- The wheel takes a motor's rotation round a right angle inside an exoskeleton's joint drive, slowing it between 4.1 and 4.2 times.
- Pinion: 14 teeth, module 1, 20°, profile shift +0.3, tip radius 8.3 mm. Its teeth lie 27.5 to 34 mm from the wheel's axis, and are thinned by 0.12 mm for backlash.
- Heights count from the pinion's axis, positive away from the reducer.
- Shaft: 10 mm, shoulder at 0, one 3 × 3 key to DIN 6885. A collar presses on the hub's far end at +7.8.
- Housing: bore 68 mm, end wall at +12.5. A bearing boss of 21 mm diameter reaches from that wall down to +9.
- Load: 1.9 Nm peak, both ways, at 2,000 rpm; pinion at 8,290 rpm. Grease.
- We can't grind face-gear teeth.
- 400 a year.

With 58 teeth the ratio is 4.14. The teeth face the pinion and run from 28.5 to 32.5 mm radius. Inside 28.0 mm their tips would need pinion flank below its base circle, where there is none; outward the teeth grow pointed, and their tip land has already shrunk from 0.9 to 0.5 mm.

The peak force is small, 1.9 Nm / 30.5 mm = 62 N. Wear at this speed decides the material: 16MnCr5, turned, with flanks finely milled to the form the pinion generates, then hardened. The flanks stay unground, so the bore and hub faces are ground after the quench, located on the teeth, to bring them true to each other.

The web is 2.5 mm thick and starts at +9, which clears the pinion's tips by 0.7 mm. A dish of 11.5 mm radius lets the bearing boss reach inside the wheel, so the hub still gets its length in a shallow housing.

The model, in CadQuery:

```python
"""Crown wheel. Z points the way the brief's heights count, but the pinion's axis lies at Z = 31."""

import math
import cadquery as cq

MODULE = 1
PINION_TEETH = 14
CROWN_TEETH = 58
PINION_SHIFT = 0.3
MOTOR_Z = 31
CROWN_IN, CROWN_OUT, CROWN_HUB, CROWN_BACK = 28.5, 32.5, 31, 42.5
CROWN_TIP = MOTOR_Z + MODULE * (PINION_TEETH / 2 + PINION_SHIFT - 0.9)
CROWN_SECTIONS, CROWN_ROOT_R = (28, 29.5, 31, 33), 0.52
UPPER_BEARING_Z = 40
COLLAR_T = 1.2
CROWN_DISH = UPPER_BEARING_Z - COLLAR_T
KEYWAY_TOP = 6.4


def cos(degrees):
    return math.cos(math.radians(degrees))


def tan(degrees):
    return math.tan(math.radians(degrees))


def turned(profile):
    """A body of revolution about Z from (radius, z) points."""
    return cq.Workplane("XZ").polyline(profile).close().revolve(360, (0, 0, 0), (0, 1, 0))


def seat(d, deep):
    """A fitting bore with its lead-in."""
    return [(0, 0), (d / 2 + 0.4, 0), (d / 2, 0.4), (d / 2, deep), (0, deep)]


PITCH_R = MODULE * PINION_TEETH / 2
BASE_R = PITCH_R * cos(20)


def pressure_angle(r):
    return math.degrees(math.acos(min(BASE_R / r, 1)))


def half_tooth(r, backlash=0):
    """Half the angle that a tooth of the pinion spans at that radius."""
    at_pitch = (MODULE * (math.pi / 2 + 2 * PINION_SHIFT * tan(20)) - backlash) / (2 * PITCH_R)
    return math.degrees(at_pitch + tan(20) - tan(pressure_angle(r))) - 20 + pressure_angle(r)


def crown_flank(radius):
    """The flank that the pinion generates at that radius of the crown: the gap's half width at the tip, its angle from upright, and the depth at which the root's arc begins."""
    rolling = radius * PINION_TEETH / CROWN_TEETH
    angle = pressure_angle(rolling)
    half = rolling * math.radians(half_tooth(rolling)) + (rolling - CROWN_TIP + MOTOR_Z) * tan(angle) + 0.02
    return half, angle, (half - CROWN_ROOT_R) / tan(angle)


def crown_gap():
    sections = []
    for radius in CROWN_SECTIONS:
        half, angle, depth = crown_flank(radius)
        x, z, mouth = CROWN_ROOT_R, CROWN_TIP + depth, half + 0.2 * tan(angle)
        section = (
            cq.Workplane("YZ", origin=(radius, 0, 0))
            .moveTo(x, z)
            .lineTo(mouth, CROWN_TIP - 0.2)
            .lineTo(-mouth, CROWN_TIP - 0.2)
            .lineTo(-x, z)
            .threePointArc((0, z + CROWN_ROOT_R), (x, z))
            .close()
        )
        sections.append(section.val())
    return cq.Solid.makeLoft(sections, True)


CROWN_WEB, CROWN_HUB_R, CROWN_DISH_R = 40, 14, 11.5

gap = crown_gap()
gaps = cq.Workplane("XY").polarArray(0, -90, 360, CROWN_TEETH).eachpoint(lambda loc: gap.moved(loc))

# keyway, DIN 6885
keyway = cq.Workplane("XY", origin=(KEYWAY_TOP / 2, 0, CROWN_HUB)).box(KEYWAY_TOP, 3, 9, centered=(True, True, False))

result = (
    turned([(0, CROWN_HUB), (CROWN_HUB_R, CROWN_HUB), (CROWN_HUB_R, CROWN_WEB), (CROWN_IN, CROWN_WEB), (CROWN_IN, CROWN_TIP), (CROWN_OUT, CROWN_TIP), (CROWN_OUT, CROWN_BACK),
            (CROWN_DISH_R, CROWN_BACK), (CROWN_DISH_R, CROWN_DISH), (0, CROWN_DISH)])
    .cut(turned(seat(10, 9)).translate((0, 0, CROWN_HUB)))
    .cut(keyway)
    .cut(gaps)
)
```
